Two of these blades make one clockwise rotor of a 198 g quadcopter, which has two such rotors, so 200,000 are needed a year. Each swings freely on a screw that stands upright on the flat top of the motor, 4.1 mm from its axis; the screw has a shoulder 3 mm in diameter and 4.75 mm long under a head 4.4 mm wide and 1.3 mm high. The rotor hovers at 6,000 rpm with 0.5 N and reaches 10,000 rpm with 1.4 N. The next rotor of the same size turns 149 mm away, axis to axis. Blades must fold together for packing, and they will hit furniture and fingers.

A longer blade hovers on less power, and the discs stay apart up to a tip radius of about 74 mm. I stop at 69 mm, which leaves 11 mm between the discs.

The blade is moulded in PA6, which bends in a knock where a brittle plastic would snap. It weighs about 0.9 g with its centre 30 mm from the motor's axis, so at 10,000 rpm it pulls with 0.0009 x 0.030 x 1,047² = 30 N. The root has about 7.5 mm² and sees 4 MPa from this pull. Thrust bends it too: half of 1.4 N acts about 40 mm farther out, and 0.7 x 40 = 28 N mm on a section modulus of about 1.3 mm³ adds 22 MPa at most, because the pull draws the blade straight again. Together that is up to 26 MPa. Moist PA6 yields at about 40 MPa, so the root holds.

The chord is widest, 16 mm, at 27 mm from the pivot and narrows to 4 mm at the tip. The pitch falls from about 21° at 17 mm to 7° at the tip, because the tip moves faster.

The boss is 6.6 mm across with a 3.2 mm bore. Its bearing length of 4.5 mm leaves 0.25 mm under the screw's head, so the tightened screw never grips the blade. The head sinks into a 5 mm well.

CAD program (FreeCAD, mm):

```python
"""Blade CW. Drawn about its screw's axis, with the motor's flat top at z = 0 and the tip toward +x."""

import math
import FreeCAD as App
import Part
from FreeCAD import Vector

DRAFT = 1  # the well for the screw's head
RIB_DRAFT = 0.6  # the upper part of the boss
BLADE = [(1, 2.2, 4, -2.2, 2.8, 1.6), (5, 3.7, 5, -4.1, 2.5, 1.5), (10, 5.4, 6, -5.9, 1.7, 1.4), (17, 6.1, 6.6, -7.9, 1.1, 1.3),
         (27, 5.9, 6.3, -9.4, 1.1, 1.2), (38, 5.1, 5.6, -9.5, 1.8, 1.1), (48, 4, 5.3, -8.5, 2.8, 1), (56, 2.6, 5.2, -6.5, 3.8, 0.9),
         (61, 1.7, 5.2, -4.9, 4.3, 0.8), (65, 0.9, 5.2, -3.2, 4.7, 0.7)]
CAMBER = 0.05
EDGE_T = 0.45
BOSS_D, BOSS_H, BOSS_WAIST, BOSS_BORE, BOSS_WELL, BOSS_FLOOR = 6.6, 6.3, 3.4, 3.2, 5, 4.5
SIDES = (1, -1)


def lean(height, angle=DRAFT):
    return abs(height) * math.tan(math.radians(angle))


def peg(d, z0, z1, draft=RIB_DRAFT):
    """A round boss or core pin, of diameter d at z0, that narrows by its draft toward z1."""
    height = abs(z1 - z0)
    return Part.makeCone(d / 2, d / 2 - lean(height, draft), height, Vector(0, 0, z0), Vector(0, 0, 1 if z1 > z0 else -1))


def blade_curves(row, hand):
    """Control points of a section's upper and lower side, from the leading edge to the trailing edge."""
    x, lead_y, lead_z, trail_y, trail_z, thick = row
    lead, trail = Vector(x, hand * lead_y, lead_z), Vector(x, hand * trail_y, trail_z)
    rise, swell = CAMBER * (lead_y - trail_y) * 4 / 3, (thick - EDGE_T) * 2 / 3
    stations = ((0, 0, 0), (0.2, rise, 1.35 * swell), (0.6, rise, 0.65 * swell), (1, 0, 0))
    return [[lead + (trail - lead) * t + Vector(0, 0, up + side * (EDGE_T / 2 + out)) for t, up, out in stations] for side in SIDES]


def bezier(points):
    curve = Part.BezierCurve()
    curve.setPoles(points)
    return curve.toShape()


def blade(hand):
    sections = []
    for row in BLADE:
        upper, lower = blade_curves(row, hand)
        sections.append(Part.Wire([bezier(upper), Part.makeLine(upper[-1], lower[-1]), bezier(lower[::-1]), Part.makeLine(lower[0], upper[0])]))
    part = Part.makeLoft(sections, True, False, False, 8)
    part = part.multiFuse([peg(BOSS_D, BOSS_WAIST, 0, 4), peg(BOSS_D, BOSS_WAIST, BOSS_H)]).removeSplitter()
    part = part.cut(peg(BOSS_WELL, BOSS_FLOOR, BOSS_H + 1, -DRAFT))
    return part.cut(peg(BOSS_BORE, BOSS_FLOOR, 0, -0.5))


result = blade(-1)
Part.show(result)
```
